All the electronics of a pipe crawler stand over its two motors, inside a milled hull. This part carries them. Positions are from the crawler's nose, x across and y back.

- The room is 52 mm wide, from y 14 to 344, and 41 high up to the lid. Round posts of 6.5 mm radius stand in it at x ±25, y 199, and run into the side walls with 11 mm fillets.
- Ledges 3.5 mm wide run along both sides, with gaps of up to 46 mm. A cross rib at the same height, from y 186 to 200, has M3 threads at x ±6, y 190. A solid shelf, also at that height, fills the front end from y 14 to 30.
- Circuit board 44 x 130 mm, middle at y 114, with M3 holes 36 x 122 apart. Leave 4 mm under it.
- Converter, 70 g, middle at y 262, with M3 holes at x 0, 58 apart.
- Motor and lamp leads come up from below at both ends.
- It must lift out as one unit, from above.
- 20 a year.

The load is light and the ledges carry both long edges, so a flat sheet will do. I laser-cut it from 1.5 mm aluminium. The board's standoffs and the converter's nuts are clinched in, because nobody can hold a loose nut under the tray. That calls for 5052-H32, which is softer than the hard alloys and flows round them.

The sheet is 51 mm wide and leaves 0.5 mm a side. Its edges curve in round the two posts with the same gap. It runs from y 46 to 311, so 16 mm stay open behind the front shelf, and 33 mm at the rear, for the leads.

Six holes of 4.2 mm take the clinched pieces. They are drilled and reamed after cutting, since the grip depends on their size. The 6 mm standoffs start at the underside and hold the board 4.5 mm above the sheet. Two M3 screws at y 190 fasten the tray to the rib, and with these out and the leads unplugged, it lifts away complete.

The model, in CadQuery:

```python
"""Tray. It lies on the hull's ledges and cross rib, with its underside at z = 0."""

import cadquery as cq

CLEAR = {3: 3.4, 4: 4.3, 5: 5.5, 6: 6.4, 8: 8.5}  # clearance holes
ROOM_W, ROOM_R = 52, 11
RIB_FROM = 186
COVER_SCREW_X = 25
POST_R = 6.5  # of the two posts; each takes a screw from above, at COVER_SCREWS
EYE_Y = 199
TRAY_FROM, TRAY_TO, TRAY_T, TRAY_GAP, TRAY_SCREW_X, TRAY_SCREW_Y = 46, 311, 1.5, 0.5, 6, RIB_FROM + 4  # the leads come up past its two ends
STANDOFF_D = 4.2
BOARD_Y = 114
BOARD_HOLE_PITCH = (36, 122)
CONVERTER_Y = 262
CONVERTER_HOLES = 58
COVER_SCREWS = [(s * COVER_SCREW_X, EYE_Y) for s in (1, -1)]
TRAY_SCREWS = [(s * TRAY_SCREW_X, TRAY_SCREW_Y) for s in (1, -1)]
BOARD_HOLES = [(a * BOARD_HOLE_PITCH[0] / 2, b * BOARD_HOLE_PITCH[1] / 2) for a in (-1, 1) for b in (-1, 1)]
CONVERTER_SCREWS = [(0, CONVERTER_Y + s * CONVERTER_HOLES / 2) for s in (-1, 1)]
TRAY_STUDS = [(x, BOARD_Y + y) for x, y in BOARD_HOLES] + CONVERTER_SCREWS


tray = (
    cq.Workplane("XY")
    .moveTo(0, (TRAY_FROM + TRAY_TO) / 2)
    .rect(ROOM_W - 2 * TRAY_GAP, TRAY_TO - TRAY_FROM)
    .extrude(TRAY_T)
    .edges("|Z")
    .fillet(4)
)

# notches round the posts, with rounded mouths
tray = (
    tray.pushPoints(COVER_SCREWS)
    .circle(POST_R + TRAY_GAP)
    .cutBlind(TRAY_T)
    .edges("|Z")
    .filter(lambda e: abs(e.Center().x) > COVER_SCREW_X and abs(e.Center().y - EYE_Y) < POST_R + TRAY_GAP)
    .fillet(ROOM_R - TRAY_GAP)
)

for diameter, places in ((CLEAR[3], TRAY_SCREWS), (STANDOFF_D, TRAY_STUDS)):
    tray = tray.pushPoints(places).circle(diameter / 2).cutBlind(TRAY_T)

result = tray
```
